Each end frame of our swing is a pair of 70 mm square pine legs, 60 degrees apart. Their outer faces lie in one plane, leaning 15 degrees from the vertical. Measured up that plane from the ground, the legs' outer edges are 95 mm apart at 1,969 mm and run straight down from there.

I need a tie across those outer faces to stop the feet from creeping apart. Under proof load, with the feet free to slide, it sees about 400 N of tension when placed in the lower third. Expect a 50 kg child to stand on the middle of it sooner or later.

It stays outdoors. Buyers fit it with hand tools, with the frame standing. Quantity is 4,000 a year.

The tension is small; the child standing on it decides the section. I use treated pine, 35 mm thick and 95 mm high, 1,800 mm long at mid-height. That length reaches the legs' outer edges about 490 mm up the slope.

Between the fastenings the span is 1.72 m, so 490 N in the middle gives 211 Nm. Because the frame leans, this bends the brace about both axes. At a height of 45 mm the stress would be 17 + 6 = 23 MPa. Graded pine (C24) is rated at 24, but that is its breaking strength, dry and in a short test. Outdoors, with the usual 0.7 for damp and duration and 1.3 for the scatter of timber, I can count on 24 × 0.7 / 1.3 = 13 MPa. A 45 mm brace would be about 80% over that and could break under the child. So the brace is 95 mm high, at the same thickness. That brings the stress down to 4 + 3 = 7 MPa, or 10 with the usual factor of 1.5 on the load.

The ends are cut at 30 degrees, flush with the legs, so no end sticks out past them to catch a child. Edges are eased to 3 mm. Two countersunk 5.5 mm holes at each end take 5 mm wood screws with their heads flush. They are staggered, 28 mm along and 14 mm across the brace. The outer one is only about 19 mm from the sloping end, so the holes are drilled beforehand to keep the wood from splitting.

The model, in CadQuery:

```python
"""Brace. Origin: its own middle, about 490 mm up the slope from the ground; x along it, y outward from the legs, z up the slope."""

from math import cos, radians, tan
import cadquery as cq

SPREAD = 30
LEG = 70
BRACE_T, BRACE_H, BRACE_L = 35, 95, 1800  # high enough to carry a child standing on the middle
BRACE_R = 3
WOOD_D = 5
WOOD_HOLE = 5.5
BRACE_SCREW_STEP = (14, 7)  # along and across the brace, either side of the leg's middle
cos_s, tan_s = (f(radians(SPREAD)) for f in (cos, tan))
BRACE_SCREWS = [(end * (BRACE_L / 2 - LEG / 2 / cos_s) + k * BRACE_SCREW_STEP[0], k * end * BRACE_SCREW_STEP[1]) for end in (1, -1) for k in (1, -1)]

top = BRACE_L / 2 - BRACE_H / 2 * tan_s
bottom = BRACE_L / 2 + BRACE_H / 2 * tan_s

brace = (
    cq.Workplane("XZ", origin=(0, BRACE_T / 2, 0))
    .polyline([(-bottom, -BRACE_H / 2), (bottom, -BRACE_H / 2), (top, BRACE_H / 2), (-top, BRACE_H / 2)])
    .close()
    .extrude(BRACE_T)
    .edges("|X")
    .fillet(BRACE_R)
)

# the ZX workplane has z as its first axis and x as its second
brace = (
    brace.copyWorkplane(cq.Workplane("ZX", origin=(0, BRACE_T / 2, 0)))
    .pushPoints([(z, x) for x, z in BRACE_SCREWS])
    .cskHole(WOOD_HOLE, 2 * WOOD_D, 90)
)

result = brace
```
